This part carries vapour, liquid or powder between a laboratory flask and apparatus that a glassblower fuses to its plain end. Taking the flask socket's mouth as datum, the socket is 29.2 mm wide there and narrows by 1 in 10 on diameter over 32 mm inwards, with open space beyond; outwards, a joint clip passes round a 26 mm tube and bears behind the 29.2 mm end, and the apparatus tube to be fused on is 26 mm outside with a 2.0 mm wall and expands by 3.3 × 10⁻⁶ per K. The part needs 80 mm of plain length, a clear bore of 19 mm, at most 150 mm overall and at most 50 g; it sees full vacuum, 0.1 bar over when clipped, −80 to 300 °C, solvents and autoclaving, and 20,000 are needed a year.

Fusing to the apparatus calls for equal expansion, so the material is borosilicate glass 3.3. I start from 26 × 2.0 mm tube, leave the shank as drawn and tool the last 39 mm on a glass lathe. The piece is then annealed, and the taper is ground.

A flare of radius 12 rises 1.6 mm a side over 6 mm. It gives the clip a stop without a sharp root, and ends in a clear edge at the 29.2 mm diameter. Inside, the bore widens under the flare and then follows the taper, which keeps the cone wall at 2.0 to 2.2 mm; a straight bore would leave 3.6 mm at the wide end and cool unevenly.

Beyond the 32 mm taper, a 1 mm bevel with a rounded nose keeps the tip from chipping on the socket. The plain end has 0.9 mm rounds and no bead.

At 130 mm overall there is 90 mm of plain shank, and the mass is 44 g. At 150 mm it would be 51 g, over the limit.

CAD program (build123d, mm):

```python
"""Cone tube. Shank, flared shoulder and ground cone in one piece, along z from the shank's end."""

from math import sqrt
from build123d import *

LENGTH = 130
SHANK_D = 26  # stock tube 26 x 2, DIN 12249 form B
WALL = 2  # the same in the cone
CONE_D = 29.2  # NS 29/32 cone, ISO 383 and DIN 12242
CONE_L = 32  # ground length, up to the bevel
TAPER = 1 / 10  # on the diameter
SHOULDER_R = 12  # flare from the shank up to the cone
BEVEL_L = 1  # lead-in at the tip, tooled hot and left glossy
BEVEL_H = 0.9
NOSE_R = 1  # fire-polished blend from the bevel into the end face
RIM_R = 0.9  # fire-polished end of the shank
TIP_R = 0.6  # fire-polished edge of the bore at the tip
BORE_RISE_L = 3  # the bore widens under the shoulder
BORE_BLEND_R = 5  # at both ends of that rise
SHANK_R = SHANK_D / 2
BORE_R = SHANK_R - WALL
CONE_R = CONE_D / 2
CONE_Z = LENGTH - BEVEL_L - CONE_L
FLARE_Z = CONE_Z - sqrt(SHOULDER_R**2 - (SHOULDER_R - CONE_R + SHANK_R) ** 2)


def cone_r(z):
    """Radius of the ground taper at z from the shank's end."""
    return CONE_R - (z - CONE_Z) * TAPER / 2


FLARE_START = (SHANK_R, FLARE_Z)
CONE_START = (CONE_R, CONE_Z)
CONE_END = (cone_r(LENGTH - BEVEL_L), LENGTH - BEVEL_L)
BEVEL_END = (cone_r(LENGTH) - BEVEL_H, LENGTH)
BORE_TIP = (cone_r(LENGTH) - WALL, LENGTH)
BORE_WIDE = (CONE_R - WALL, CONE_Z)
BORE_KNEE = (BORE_R, CONE_Z - BORE_RISE_L)
BLENDS = [(BORE_KNEE, BORE_BLEND_R), (BORE_WIDE, BORE_BLEND_R), (BORE_TIP, TIP_R), (BEVEL_END, NOSE_R)]

with BuildPart() as tube:
    with BuildSketch(Plane.XZ) as wall:
        with BuildLine():
            Polyline(BORE_TIP, BORE_WIDE, BORE_KNEE, (BORE_R, 0), (SHANK_R, 0), FLARE_START)
            RadiusArc(FLARE_START, CONE_START, SHOULDER_R)
            Polyline(CONE_START, CONE_END, BEVEL_END, BORE_TIP)
        make_face()
        fillet(wall.vertices().group_by(Axis.Y)[0], RIM_R)
        for corner, radius in BLENDS:
            fillet(wall.vertices().sort_by_distance(corner)[0], radius)
    revolve(axis=Axis.Z)

result = tube.part
```
